A field robot carries its cameras on two hoops that also serve as handles. This leg joins the rear hoop's right end to the body and runs on to the tail. Origin: the ground midway between the axles; y rearward, z up, x outward to the right.

- Top: it meets a collar at x 113.7, y −41, z 437. A 12.85 mm spigot, 20 long, enters it there. The hoop's line runs down at 8.5° outward and 4° rearward.
- Body: the tray's wall is at x 117. M4 bolts enter it at z 214, y 40, 110 and 205.
- Tail: an M5 bolt along x at y 290, z 112 holds a cross rail. It passes through a 12.85 mm plug, 24 long, that is bonded in the tube's end. The tail slopes 16° from vertical.
- Below z 165 the steered tyre needs everything forward of y 260.

If the rear hoop alone were lifted, the leg would take 125 N; the payload adds 12.5 N at the tail. One a year.

One continuous tube can do all three jobs, which saves joints at the knee and at the tail. It is 16 × 1.5 mm, so its 13 mm bore takes the spigot with 0.15 mm for adhesive. 6061 in the T4 temper is still soft enough to draw-bend, and all bends share one 40 mm radius, so one former does.

The tube leaves the hoop on its slant, straightens at x 125 so that it lies against the wall, turns rearward at z 214, and turns down the tail. It ends 12 mm past the M5 hole.

Lifting gives the most bending at the first wall bolt, 92 mm behind the hoop's top: 125 × 92/227 = 51 MPa, about half the yield.

Bolts would crush a thin tube. The outer wall is therefore opened to 7.2 mm for sleeves that carry the clamping force to the inner wall, which has 4.5 mm holes. At the tail the plug carries the M5 bolt's force. The holes are drilled in a jig after bending.

The part in FreeCAD (millimetres):

```python
"""Right rear leg. x = 0 is the tube's line along the wall, 125 to the right of the brief's datum, and outward is -x; y and z are the brief's."""

import math

import FreeCAD as App
import Part
from FreeCAD import Vector

CLEAR_M4 = 4.5
CLEAR_M5 = 5.5
BODY_HALF = 117
REAR_AT = (290, 112)
REAR_LEAN = 16
LEG_D = 16
LEG_WALL = 1.5
BEND_R = 40
LEG_X, BOW_TOP_HALF, SPLAY, BOW_LEG = BODY_HALF + LEG_D / 2, 90, 8.5, 158
REAR_HOOP, REAR_HOOP_LEAN = (-52, 595), -4  # the top's (y, z)
REAR_LEG_Z, REAR_BOLT_Y = 214, (40, 110, 205)
COLLAR = 2
SLEEVE_HOLE = 7.2
LEG_PAST = 12

X = Vector(1, 0, 0)
HOOP = App.Placement(Vector(0, *REAR_HOOP), App.Rotation(X, -REAR_HOOP_LEAN))


def tube(route, d, wall):
    """A tube swept through the corners of a route, with the bender's one radius at each."""
    edges = []
    start = route[0]
    for before, corner, after in zip(route, route[1:], route[2:]):
        into, out = (corner - before).normalize(), (after - corner).normalize()
        half = into.getAngle(out) / 2
        setback = BEND_R * math.tan(half)
        bend_start, bend_end = corner - into * setback, corner + out * setback
        bend_middle = corner + (out - into).normalize() * (BEND_R / math.cos(half) - BEND_R)
        edges.append(Part.LineSegment(start, bend_start).toShape())
        edges.append(Part.Arc(bend_start, bend_middle, bend_end).toShape())
        start = bend_end
    edges.append(Part.LineSegment(start, route[-1]).toShape())
    path = Part.Wire(edges)

    def rod(radius):
        section = Part.Wire(Part.Circle(route[0], route[1] - route[0], radius).toShape())
        return path.makePipeShell([section], True, False)

    return rod(d / 2).cut(rod(d / 2 - wall))


def leg_place(side):
    """A bow's corner, with z up along its leg."""
    return HOOP * App.Placement(Vector(side * BOW_TOP_HALF, 0, 0), App.Rotation(Vector(0, 1, 0), -side * SPLAY))


def leg_route(side):
    """From the spigot's collar past the knee, then along the tray's wall; x counts from that wall's run."""
    corner = leg_place(side)
    knee = corner.multVec(Vector(0, 0, (BOW_TOP_HALF - LEG_X) / math.sin(math.radians(SPLAY))))
    down = HOOP.Rotation.multVec(Vector(0, 0, -1))
    route = [
        corner.multVec(Vector(0, 0, -BOW_LEG - COLLAR)),
        knee,
        knee + down * ((REAR_LEG_Z - knee.z) / down.z),
    ]
    lean = math.radians(REAR_LEAN)
    tail, up = Vector(side * LEG_X, *REAR_AT), Vector(0, -math.sin(lean), math.cos(lean))
    route += [tail + up * v for v in ((REAR_LEG_Z - REAR_AT[1]) / math.cos(lean), -LEG_PAST)]
    return [p - Vector(side * LEG_X, 0, 0) for p in route]


def holes(d, spots, x, depth):
    """Cylinders along x, from x on, at each (y, z)."""
    return [Part.makeCylinder(d / 2, depth, Vector(x, y, z), X) for y, z in spots]


side = -1
bolts = [(y, REAR_LEG_Z) for y in REAR_BOLT_Y]

leg = tube(leg_route(side), LEG_D, LEG_WALL)
for hole in holes(CLEAR_M4, bolts, -LEG_D, 2 * LEG_D):
    leg = leg.cut(hole)
for hole in holes(SLEEVE_HOLE, bolts, -LEG_D, LEG_D):  # the outward wall only
    leg = leg.cut(hole)
for hole in holes(CLEAR_M5, [REAR_AT], -LEG_D, 2 * LEG_D):
    leg = leg.cut(hole)

result = leg
Part.show(result)
```
